- Covers the steering bearing at a machine's nose: front, top and the start of a slope. It comes off for service.
- Datum: where the panel's inner top plane meets its inner front plane.
- Front: a steel bar lies against it, with M5 threads 75.4 mm below the datum, 70 mm either side of the centreline.
- Top: two M5 standoffs, 142.1 mm behind the datum, 62 mm either side.
- Slope: rises rearward at 39 degrees to meet a 1.9 mm thick panel, whose edge is 35.8 mm above and 266 mm behind the datum.
- The floor plate's underside is 143.7 mm below the datum.
- Side covers leave 217 mm between them.
- Knocks, hand pressure, wet concrete, hosing. 40 a year.

One sheet with two folds covers all three faces and leaves no seam across the top. The first fold is 90 degrees over the nose, the second 39 degrees up to the slope. Against the next panel it leaves a 1 mm gap, measured in height, or 1.6 mm along the slope. Slurry and hose water can enter there and through the gaps at the side covers, so the bearing needs seals of its own.

The sheet is 1.9 mm 5052-H32, which folds without cracking at the 8 mm inside radius. It matches its neighbour's thickness, so the slope runs on without a step. It is 214 mm wide, with 1.5 mm free at each side cover. The front reaches 140.7 mm down, over the floor plate's edge but 3 mm short of its underside.

Four 5.5 mm holes give M5 screws 0.5 mm of play to take up the bends' scatter. Hands hold this panel during service, so its edges are tumbled before powder coating.

On those four screws alone, the panel is too weak for a leaning hand. Its rear edge then hangs free, 122.5 mm behind the standoffs: 200 N there makes 24.5 Nm, and 200 MPa in the sheet between the standoffs' holes, where 5052-H32 may yield at 160 MPa. Even 100 N pushes the edge down by over 7 mm. So a strip of the same sheet, 40 x 200 mm, lies behind the seam and is screwed to both panels. The next panel overhangs less, 109 mm from its posts, and takes at least half the load, which leaves at most 100 MPa and half the sag here.

The strip is asked of the next panel's designer. It stays on that panel, centred on the gap, with two M5 clinch nuts for this one, 12.6 mm below that panel's edge and 70 mm either side of the centreline. This panel has two 5.5 x 10 mm slots for their screws, 11 mm from its rear edge. They run up the slope and give the screws 2.5 mm either way for the bends' scatter.

CAD program (build123d, mm):

```python
"""Nose panel. X forward, Y left, Z up; the brief's datum is at x = 650.1, z = 146.7."""

from math import radians, tan
from build123d import *

T2 = 1.9
T5 = 4.76
T13 = 12.7
TUBE = 25.4
RAIL_H = 50.8
CLEAR = {3: 3.4, 4: 4.5, 5: 5.5, 6: 6.6, 8: 9, 10: 11, 14: 15}  # ISO 273 clearance holes
REAR, TOWER, NOSE, BOTTOM, KNEE, TOP, SLOPE = -112, 280, 655, 518, 790, 1295, 39
RECESS = 3
PANEL_R = 8
PANEL_FOOT = 524
SEAM = 700
FRAME = 107  # half its width
FRONT = NOSE - RECESS - T2
FLOOR = BOTTOM + RECESS
DECK = FLOOR + T5
RAIL_TOP = DECK + RAIL_H
CROSS_X = (478, FRONT - TUBE / 2)
BRIDGE_Z = RAIL_TOP + TUBE
LONG_STANDOFF = 50
NOSE_TOP = BRIDGE_Z + T13 + LONG_STANDOFF + T2 + RECESS
TOE = TOWER + (KNEE - NOSE_TOP) / tan(radians(SLOPE))
NOSE_STANDOFFS = [(CROSS_X[0] + 30, y) for y in (-62, 62)]
NOSE_SCREW_Y = 70
SEAM_SLOT = (10, 11)  # for the screws into the seam's strip: length, and from the rear edge to its middle
X = Vector(1, 0, 0)
Z = Vector(0, 0, 1)
DOWN = (Align.CENTER, Align.CENTER, Align.MAX)
SIDES = (-1, 1)


def aim(spot, way):
    """A place at spot whose z points that way."""
    return Location(Plane(spot, z_dir=way))


def holes(d, depth, way, *spots):
    """Holes in a face that looks that way."""
    with Locations(*[aim(s, way) for s in spots]):
        Cylinder(d / 2, depth, align=DOWN, mode=Mode.SUBTRACT)


def folded(corners, t, r, plane):
    """The section of a sheet whose middle runs through corners, bent with the inside radius r."""
    with BuildSketch(plane) as sketch:
        with BuildLine():
            FilletPolyline(*corners, radius=r + t / 2)
        trace(line_width=t)
    return sketch.sketch


def inset(corners, by):
    """An anticlockwise polygon, drawn in all round."""
    moved = []
    for a, b, c in zip(corners[-1:] + corners, corners, corners[1:] + corners[:1]):
        m, n = [Z.cross(Vector(q) - Vector(p)).normalized() for p, q in ((a, b), (b, c))]
        moved.append(tuple(Vector(b) + (m + n) * (by / (1 + m.dot(n))))[:2])
    return moved


SIDE = [(REAR, BOTTOM), (NOSE, BOTTOM), (NOSE, NOSE_TOP), (TOE, NOSE_TOP), (TOWER, KNEE), (TOWER, TOP), (REAR, TOP)]
SHELL_ORIGIN = Vector(0, 0, BOTTOM)
SIDE_VIEW = Plane.XZ.shift_origin(-SHELL_ORIGIN)  # shell pieces have their origin on the body's underside
WRAP = inset(SIDE, RECESS + T2 / 2)  # the middle of the centre panels


def on_slope(z):
    return WRAP[4][0] + (WRAP[4][1] - z) / tan(radians(SLOPE)), z


with BuildPart() as panel:
    extrude(folded([on_slope(SEAM - 0.5), WRAP[3], WRAP[2], (WRAP[1][0], PANEL_FOOT)], T2, PANEL_R, SIDE_VIEW), FRAME, both=True)
    holes(CLEAR[5], T2, Z, *[(x, y, NOSE_TOP - RECESS - BOTTOM) for x, y in NOSE_STANDOFFS])
    holes(CLEAR[5], T2, -X, *[(FRONT, s * NOSE_SCREW_Y, RAIL_TOP + TUBE / 2 - BOTTOM) for s in SIDES])
    edge_x, edge_z = on_slope(SEAM - 0.5)
    rise = tan(radians(SLOPE))
    with BuildSketch(Plane((edge_x, 0, edge_z - BOTTOM), x_dir=Vector(-1, 0, rise), z_dir=Vector(rise, 0, 1))):  # x runs up the slope from the rear edge
        with Locations(*[(-SEAM_SLOT[1], s * NOSE_SCREW_Y) for s in SIDES]):
            SlotOverall(SEAM_SLOT[0], CLEAR[5])
    extrude(amount=T2, both=True, mode=Mode.SUBTRACT)

result = panel.part
```
